Two of these span a tilting camera cradle and carry the camera pod beneath them, which makes 100 a year. Measured from the middle of the bar's own axis, the cradle's cheeks stand 34 mm to each side, each with one M3 screw that enters 6 mm along the axis; the pod's flange lies 3 mm below the axis and hangs on M2 screws 22 mm to each side, which rise 6 mm above the flange's top, and the pod's wall stands 5 mm from the axis. Each bar bears at most 4.3 N at 3 g.

A square bar gives the pod's flange a flat seat and lets the M2 threads cross it squarely, so I saw it from 6 mm square 6061 to 68 mm. The flange's height fixes half the section at 3 mm, and that leaves 2 mm to the pod's wall.

Strength doesn't decide anything: 2.2 N at each M2 screw, 12 mm from the end, bends the bar with 26 N mm, or about 1 MPa at the hole. The threads do. M3 in the ends leaves 1.5 mm of wall and goes 8 mm deep, so it stops 3 mm short of the M2 hole. The M2 thread runs right through and uses all 6 mm of its screw. Drilling and tapping are done in a jig, and the bar is then tumbled and anodised.

The part in build123d (millimetres):

```python
"""Cradle bar. Along y, tapped M3 in both ends for the cheeks and M2 across for the pod."""

from build123d import *

PLATE_T = 2
FRAME_IN = 49
STIFFENER_T = 2
SIDE_Y = FRAME_IN + STIFFENER_T
TAP_DEPTH = 8
HORN_TOP = 15
CRADLE_IN = SIDE_Y - HORN_TOP - PLATE_T
BAR = 6
BAR_SCREW_Y = 22


def along(at, axis, x=None):
    """The place whose z axis runs from a point along a direction."""
    return Plane(origin=at, z_dir=axis, x_dir=x).location


with BuildPart() as bar:
    Box(BAR, 2 * CRADLE_IN, BAR)
    with Locations(*[along((0, end * CRADLE_IN, 0), (0, end, 0)) for end in (-1, 1)]):
        Hole(3 / 2, TAP_DEPTH)
    with GridLocations(0, 2 * BAR_SCREW_Y, 1, 2):
        Hole(2 / 2)

result = bar.part
```
